Rain must stay out of a robot's tub where a lift-off cover, sloping at 45 degrees, comes down over the level top of its 4 mm walls. This seal runs round one end of the tub, 400 a year: the wall's outline there is 330 mm wide, with corners cut off by 53 mm and outer bends of 9 mm radius, and the seal's two legs end 197 mm behind the end face. The cover rests on its own metal seats, which leave 3.8 mm between its underside and the wall's outer top edge, and 7.8 mm at the inner edge.

Because metal seats fix the gap, the seal only has to fill it, and soft foam does that without holding the cover up. The gap is a wedge, so only the outer edge can be squeezed. Sheet 6 mm thick is pressed to 3.8 mm there, by over a third, and touches the slope across the outer 2.2 mm. Sheet of 4 mm would be pressed by a mere 0.2 mm, less than the welded parts may vary.

I make it as wide as the wall, 4 mm, so that nothing overhangs. Strip tape would need joints or kinks at the bends. A steel-rule die cuts the whole U in one piece, and such a die is cheap enough for 400 a year.

The model, in CadQuery:

```python
"""Rim gasket, drawn where it lies on the robot: the origin is on the ground under the tub's middle, z is up,
the end face is at y = -319 and the wall's top at z = 376."""

import math
import cadquery as cq

BODY_X = 165
BODY_Y = 319
BODY_CORNER = 53
BODY_Z1 = 376
WALL = 4
WALL_R = 5
RIM_GASKET_T = 6
GUTTER_Y = 99
GUTTER_W = 23
ROOT2 = math.sqrt(2)


def octagon(x, y, corner, inset=0):
    x, y, c = x - inset, y - inset, corner - inset * (2 - ROOT2)
    return [(-x, -y + c), (-x + c, -y), (x - c, -y), (x, -y + c), (x, y - c), (x - c, y), (-x + c, y), (-x, y - c)]


def plate(outline, radius, thickness):
    """A polygon plate on the wall's top, with all its corners rounded."""
    profile = cq.Sketch().polygon([*outline, outline[0]]).vertices().fillet(radius)
    return cq.Workplane("XY", origin=(0, 0, BODY_Z1)).placeSketch(profile).extrude(thickness)


outer = plate(octagon(BODY_X, BODY_Y, BODY_CORNER), WALL_R + WALL, RIM_GASKET_T)
inner = plate(octagon(BODY_X, BODY_Y, BODY_CORNER, WALL), WALL_R, RIM_GASKET_T)

# the gasket ends at the gutter
beyond = (
    cq.Workplane("XY", origin=(0, -(GUTTER_Y + GUTTER_W), 0))
    .box(4 * BODY_X, 2 * BODY_Y, 2 * BODY_Z1, centered=(True, False, False))
)

result = outer.cut(inner).cut(beyond)
```
